On top of an outdoor lamp shade sits the piece by which it hangs. Heights are from the shade's top face. That top is soft aluminium, 0.91 mm thick, yielding at about 41 MPa, with an 8.3 mm hole. A bracket below has an 8.3 mm recess down to 3.5 mm under the datum. Through it comes an M4 screw, tightened to 1.2 N m, whose tip reaches 3.5 mm up. A flat seal, 18.5 mm outside, 12.5 mm inside and 1 mm thick, must be squeezed by a fifth. Above, a link of 4 mm wire has two legs that lean in by 20° and end 5.8 mm up, 6.8 mm either side of the axis. Allow 10 mm of height. No rain may get through, and 50 N hangs from the link. Yearly quantity: 10,000.

I turn this from 19.05 mm S235 bar, because the link has to be welded to it.

A 12.5 mm land, 0.8 mm high, bears on the shade and stops the seal at 0.8 mm, whatever the screw's torque. The screw pulls with about 1.2 / (0.2 × 0.004) = 1,500 N. Over the land's 69 mm² this is 22 MPa, about half the sheet's yield.

An 8 mm spigot, 3 mm long, centres shade and bracket and stops short of the recess's floor, so the land does the clamping.

The M4 thread starts in the spigot and is blind, so water has no way in. It takes 6.5 mm of screw and leaves 1.5 mm of solid metal above the drill point. With a height of 8.3 mm there is room for two milled notches, 4.1 mm wide and 2.5 mm deep, which seat the link's legs for welding.

The model, in FreeCAD:

```python
"""Collar."""

import FreeCAD as App
import Part
from FreeCAD import Vector

GAP = 0.1  # the notches are so much wider than the link's wire
EDGE = 0.3  # broken edges
SEAL_SQUEEZED = 0.8
PITCH = {3: 0.5, 4: 0.7, 5: 0.8}  # metric coarse threads
DRILL_POINT = 0.3  # of the drill's diameter
LOOP_WIRE = 4
COLLAR_D, COLLAR_H, NOTCH_H = 19.05, 8.3, 2.5
LAND_D = 12.5  # the collar bears on the shade with this land, which sets the top seal's squeeze
SPIGOT_D = 8
SPIGOT_L = 3
TOP_SCREW = 4
COLLAR_TAP = 7.7
COLLAR_DRILL = 8.8
NOTCH_AT = 6.3  # centre of the notch's round end


def turned(profile):
    """A solid of revolution about z, from (radius, z) corners."""
    points = [Vector(r, 0, z) for r, z in profile]
    face = Part.Face(Part.makePolygon(points + points[:1]))
    return face.revolve(Vector(0, 0, 0), Vector(0, 0, 1), 360)


def drilled(d, depth):
    """What a drill takes out, from z = 0 up, with its point."""
    return turned([(0, 0), (d / 2, 0), (d / 2, depth), (0, depth + DRILL_POINT * d)])


def collar_profile():
    r, spigot = COLLAR_D / 2, SPIGOT_D / 2
    return [(spigot - EDGE, -SPIGOT_L), (spigot, EDGE - SPIGOT_L), (spigot, 0), (LAND_D / 2, 0), (LAND_D / 2, SEAL_SQUEEZED), (r, SEAL_SQUEEZED),
            (r, COLLAR_H - EDGE), (r - EDGE, COLLAR_H)]


def solid(profile):
    return turned([(0, profile[0][1]), *profile, (0, profile[-1][1])])


def notch():
    """A notch on the +x side, round at its inner end and open past the rim."""
    r, z = (LOOP_WIRE + GAP) / 2, COLLAR_H - NOTCH_H
    start, end = Vector(NOTCH_AT, -r, z), Vector(NOTCH_AT, r, z)
    sides = Part.makePolygon([start, Vector(COLLAR_D, -r, z), Vector(COLLAR_D, r, z), end])
    arc = Part.Arc(end, Vector(NOTCH_AT - r, 0, z), start).toShape()
    return Part.Face(Part.Wire([*sides.Edges, arc])).extrude(Vector(0, 0, NOTCH_H))


notches = [notch(), notch().rotated(Vector(0, 0, 0), Vector(0, 0, 1), 180)]

# a blind thread, so that no water gets in here
thread = Part.makeCylinder(TOP_SCREW / 2, COLLAR_TAP)
thread = thread.fuse(drilled(TOP_SCREW - PITCH[TOP_SCREW], COLLAR_DRILL)).removeSplitter()

result = solid(collar_profile()).cut(notches).cut(thread.translated(Vector(0, 0, -SPIGOT_L)))
Part.show(result)
```
